The lifting beams of a delivery robot are aluminium box sections, 76.2 by 50.8 mm outside with 3.175 mm walls, sawn off square. One end of each faces the people who use the robot, and that end needs closing so that no fingers or spilled drinks get in and no sawn edge is left bare. The beam moves 50 mm up and down past a fixed wall 4.5 mm from its end and must never touch it. Only knocks and wiping load the closure. Two per robot make 400 a year.

With 4.5 mm to the wall, I give the visible plate 3 mm and keep 1.5 mm of running gap. It covers the beam's whole section, 76.2 by 50.8 mm, so the sawn edge disappears. The beam's corners are sharp, and with R3 corners on the plate each tip would stand bare 1.2 mm past it, where a hand can catch it. So the plate's corners are R0.3, which leaves 0.1 mm, and deburring the saw cut takes that off. A bevel 7 mm wide along each upright edge brings the plate down to 1 mm there.

Behind it a hollow skirt, 8 mm deep, enters the beam with 0.15 mm of play a side and is bonded. Its wall is about 1 mm, and 1.14 mm where it joins the plate. That is 38% of the plate's 3 mm, and 54% of the 2.1 mm or so that the bevels leave over it. ABS wants no more than about 60%: a wall of 1.8 mm would come to 83% there, and the plate would show sink lines along both bevels.

The shape suits a small two-part injection mould in ABS, parted at the shoulder between plate and skirt. The plate has 2° of draft, the skirt 0.6° outside and 1° inside, so there are no slides.

The model, in CadQuery:

```python
"""Beam cap. z = 0 is the beam's sawn end, z points out of the beam and y is up."""

import cadquery as cq

BEAM_W = 76.2
BEAM_H = 50.8
BEAM_WALL = 3.175
CAP_T = 3


def oblong(length, height, r):
    """A rectangle with round corners."""
    return cq.Sketch().rect(length, height).vertices().fillet(r)


def beam_plug(body):
    """The skirt by which the cap sits in its beam"""
    inner = BEAM_W - 2 * BEAM_WALL - 0.3, BEAM_H - 2 * BEAM_WALL - 0.3
    skirt = (
        cq.Workplane("XY")
        .workplane(invert=True)
        .placeSketch(oblong(*inner, 3))
        .extrude(8, taper=0.6)
    )
    # a thin wall, so that the plate shows no sink lines
    hollow = (
        cq.Workplane("XY", origin=(0, 0, -8))
        .placeSketch(oblong(inner[0] - 2, inner[1] - 2, 2))
        .extrude(8, taper=1)
    )
    return body.union(skirt).cut(hollow)


edge = BEAM_W / 2
# covers the beam's sharp corners
plate = cq.Workplane("XY").placeSketch(oblong(BEAM_W, BEAM_H, 0.3)).extrude(CAP_T, taper=2)
bevelled = [(-edge, 0), (edge, 0), (edge, 1), (edge - 7, CAP_T), (7 - edge, CAP_T), (-edge, 1)]
plate = plate.intersect(cq.Workplane("XZ").polyline(bevelled).close().extrude(BEAM_H, both=True))

result = beam_plug(plate)
```
